The rear tub of a spray drone's body is an open plastic moulding round three sides of the battery. This part closes its top and keeps it from twisting.
- Coordinates for the right half, mirrored on the left; x right, y forward, mm. Rim: (87.5,-183), (87.5,-88), (124,-88), (124,-127), (187,-172), (167.5,-220.5), (124,-219), (63,-249), (57,-272), (2,-285.5).
- Moments on the tub, 71 deep: 92.7 N m from each side arm, 66 from the tail arm. One rotor may stop.
- Cover screws, M3, into the tub: (92,-108), (43.5,-270), (66.5,-191), (159,-161), (136.5,-208).
- Battery socket: body 33 × 17 at (0,-197), passing through; flange held by M3 screws at (±24,-197) from above.
- Lamp posts, 7.5 mm, rise at (±17,-265); lamp wires at (0,-232).
- Outdoor use, under a cover.
- 2,000 a year.

Closing the tub turns a side arm's 92.7 N m into 1.3 kN in the plane of the lid. That suits flat sheet: 2 mm 5052-H32, laser-cut to the rim, anodised and bonded on.

The battery leaves a U with two limbs 36.5 mm wide. The loaded inside corners, at the battery's rear and in front of the wings, have a radius of 4 mm. A central window lets the socket's body through and widens behind it, where the lamp's wires come up. It leaves only 5 mm of sheet toward the battery. Each limb has a window too. All window corners are rounded to 4 mm.

The socket's flange screws into two clinch nuts, since nobody can reach under a bonded lid. Cover screws pass 4 mm holes, and the lamp's posts 8.5 mm ones.

With a rotor stopped, the peak is estimated at 175 MPa against a typical yield of 190. That is a thin margin, and the first thing to test. Against the 160 that 5052-H32 is guaranteed to reach there is none: the peak is 9% over. Before the lid is made, its sheet must change to 6061-T6, still 2 mm thick, which is guaranteed to reach 240.

CAD program (FreeCAD, mm):

```python
"""Rear deck."""

import math

import FreeCAD as App
import Part
from FreeCAD import Vector

CLINCH = {3: (4.2, 6.3, 1.5), 4: (5.4, 7.9, 2), 5: (6.4, 8.7, 2)}  # self-clinching nuts: hole, body and height
WELL_HALF = 87.5
WELL_BACK = -183
LIMB_FRONT = -88
WING = [(124, -127), (187, -172), (167.5, -220.5), (124, -219)]
TAIL_RIM = [(63, -249), (57, -272), (2, -285.5)]
COVER_NOTCHES = [((92, -108), 180), ((43.5, -270), -76)]
COVER_POCKETS, COVER_WELLS = [((66.5, -191), 90), ((159, -161), 55)], [((136.5, -208), -90)]
COVER_SCREWS = COVER_NOTCHES + COVER_POCKETS + COVER_WELLS
DECK_T = 2
DECK_HOLE = 4
DECK_COVE = 4
WINDOW_R = 4
SOCKET_WINDOW = [(24, -238), (38, -220), (17.3, -211), (17.3, -188)]
LIMB_WINDOW = [(93.5, -186), (106, -186), (117, -150), (116, -94.5), (100, -94.5), (100, -116), (93.5, -122)]
SOCKET_Y = -197
INLET_SCREW_X = 24
LAMP_Y = -265
LAMP_SCREW_X = 17


def whole(half):
    """A right half's outline, and its mirror image."""
    return [*half, *[(-x, y) for x, y in reversed(half) if x]]


def pair(points):
    return [(side * x, y) for x, y in points for side in (1, -1)]


COVER_RIM = whole([(WELL_HALF, WELL_BACK), (WELL_HALF, LIMB_FRONT), (WING[0][0], LIMB_FRONT), *WING, *TAIL_RIM])
COVER_PLACES = pair([at for at, _ in COVER_SCREWS])
LAMP_PLACES = pair([(LAMP_SCREW_X, LAMP_Y)])
INLET_PLACES = pair([(INLET_SCREW_X, SOCKET_Y)])


def make_plate(corners, radii):
    """A plate of the deck's thickness, with each corner rounded to its own radius."""
    points = [Vector(x, y, 0) for x, y in corners]
    arcs = []
    for i, (p, r) in enumerate(zip(points, radii)):
        u = (points[i - 1] - p).normalize()
        v = (points[(i + 1) % len(points)] - p).normalize()
        half_angle = u.getAngle(v) / 2
        setback = r / math.tan(half_angle)
        middle = p + (u + v).normalize() * (r / math.sin(half_angle) - r)
        arcs.append((p + u * setback, middle, p + v * setback))
    edges = []
    for i, (start, middle, end) in enumerate(arcs):
        edges.append(Part.Arc(start, middle, end).toShape())
        edges.append(Part.LineSegment(end, arcs[(i + 1) % len(arcs)][0]).toShape())
    return Part.Face(Part.Wire(edges)).extrude(Vector(0, 0, DECK_T))


def make_deck(outline, coves, windows, window_r, holes):
    """Closes a tub into a box, and takes the thrust that the arms' moments put on its rim."""
    deck = make_plate(outline[::-1], [coves.get((abs(x), y), 0.5) for x, y in outline[::-1]])
    for corners in windows:
        deck = deck.cut(make_plate(corners, [window_r] * len(corners)))
    for d, places in holes:
        for x, y in places:
            deck = deck.cut(Part.makeCylinder(d / 2, DECK_T + 2, Vector(x, y, -1)))
    return deck


drilled = True

windows = [whole(SOCKET_WINDOW), LIMB_WINDOW, [(-x, y) for x, y in reversed(LIMB_WINDOW)]]
coves = {(WELL_HALF, WELL_BACK): DECK_COVE, WING[0]: DECK_COVE}

result = make_deck(COVER_RIM, coves, windows, WINDOW_R, [(DECK_HOLE, COVER_PLACES), (8.5, LAMP_PLACES)] + [(CLINCH[3][0], INLET_PLACES)] * drilled)
Part.show(result)
```
